This is the last straight length of a clamp arm, between a sloping piece above and a pivot block below. The sloping piece is a 35 mm square tube at 45° to the vertical, and its centreline meets the leg's 145 mm above the pivot axis. The pivot block has a 35 mm square top, 53 mm above the same axis. A jaw on the pivot pushes sideways with 495 N, square to the plane of the slope. Both joints are permanent and close the arm's hollow inside; the arm is then coated in an oven. Two per tool, 24 a year.

Matching the neighbours' 35 mm outline lets both joints be welded all round, so the leg is square tube in S355, sawn to 92 mm on its centreline. The upper end is mitred at 22.5°, half the bend, so that both tubes show the same cut face. The lower end is square.

The wall is 2 mm. The worst bending is at the mitre: 495 N × 145 mm = 72 N m, and over 2.64 cm³ that is 27 MPa, low enough for a welded joint.

The welds shut the arm's inside. A 4 mm hole in one wall, 20 mm above the pivot block, lets hot gas out during welding and in the oven. It sits where the bending moment has fallen to half.

The model, in CadQuery:

```python
"""Lower leg, drawn lying down: x = 0 is where its centreline meets the sloping piece's, and x runs down to the pivot block."""

import math
import cadquery as cq

BAR_Y = 25
ARM = 35
ARM_WALL = 2
KNEE_Z = -308
KNEE_ANGLE = 45
FOOT_TOP = 53
PIVOT_Z = -478
KNEE_END = KNEE_Z - BAR_Y / math.tan(math.radians(KNEE_ANGLE))
LOWER_LEG_L = KNEE_END - PIVOT_Z - FOOT_TOP


def square_bar(size, radius, length):
    """Along x from -ARM to length, with rounded corners."""
    return (
        cq.Workplane("YZ", origin=(-ARM, 0, 0))
        .rect(size, size)
        .extrude(length + ARM)
        .edges("|X")
        .fillet(radius)
    )


leg = square_bar(ARM, ARM_WALL + 1, LOWER_LEG_L).cut(
    square_bar(ARM - 2 * ARM_WALL, 1, LOWER_LEG_L)
)

# knee mitre
mitre = ARM * math.tan(math.radians(KNEE_ANGLE / 2))
leg = leg.cut(
    cq.Workplane("XY")
    .polyline([(-mitre, ARM), (mitre, -ARM), (-2 * ARM, -ARM), (-2 * ARM, ARM)])
    .close()
    .extrude(ARM, both=True)
)

# weld vent
leg = leg.cut(
    cq.Workplane("XY", origin=(LOWER_LEG_L - 20, 0, -ARM / 2))
    .circle(4 / 2)
    .extrude(ARM_WALL)
)

result = leg
```
